A plate turns on the journal of a flagpole ring, and your part keeps it from coming off the top. Measure from the end face of the journal, which is 30.5 mm across and is your stop. Above it rises an aluminium neck, 28.5 mm in diameter (js8) and 7 mm high, with a 0.5 mm chamfer at its top. The neck is hollow, bored 26 mm, and a 25.4 mm pole must still pass afterwards. It gets a 10 µm anodic coat before assembly.

The plate lies 0.5 mm below the stop face. Its hole is 30.9 mm and its rim 37.5 mm. It may push upward with 200 N. There is no room for a screw or a groove in the neck. The ring's body below is 38 mm across, in satin aluminium, and the two should match. Cloth rubs past. Yearly need: 60,000.

With no screw or groove allowed, the part is a plain ring held by a press fit. I turn it from 6061-T6 tube, tumble it and clear anodise it to match the body.

The bore is 28.45 mm, toleranced JS8: 0.05 mm of interference as turned, and about 0.07 mm once both parts are coated. At the loosest fit the pressure is 6.2 MPa. Over 537 mm² with friction of 0.15 that holds 500 N, against the 200 N asked. At the tightest fit the neck's bore closes to about 25.9 mm, which still passes the pole.

The height is 6.5 mm, which uses the neck's full straight length and leaves only its chamfer showing. The outside is 38 mm, flush with the body and wide enough to cover the plate's rim. Outer edges have 0.5 mm chamfers for the cloth. The bore has 0.25 mm ones, which leave a stop face about 0.8 mm wide.

The model, in CadQuery:

```python
"""Collar."""

import cadquery as cq

RING_D = 38
NECK_D = 28.5
COLLAR_H = 6.5
PRESS_FIT = 0.05  # collar on neck, as turned; the anodising adds 0.02
CHAMFER = 0.5
SMALL_CHAMFER = 0.25

collar = (
    cq.Workplane("XY")
    .circle(RING_D / 2)
    .circle((NECK_D - PRESS_FIT) / 2)
    .extrude(COLLAR_H)
    .edges(cq.selectors.RadiusNthSelector(-1))
    .chamfer(CHAMFER)
    .edges(cq.selectors.RadiusNthSelector(0))
    .chamfer(SMALL_CHAMFER)
)

result = collar
```
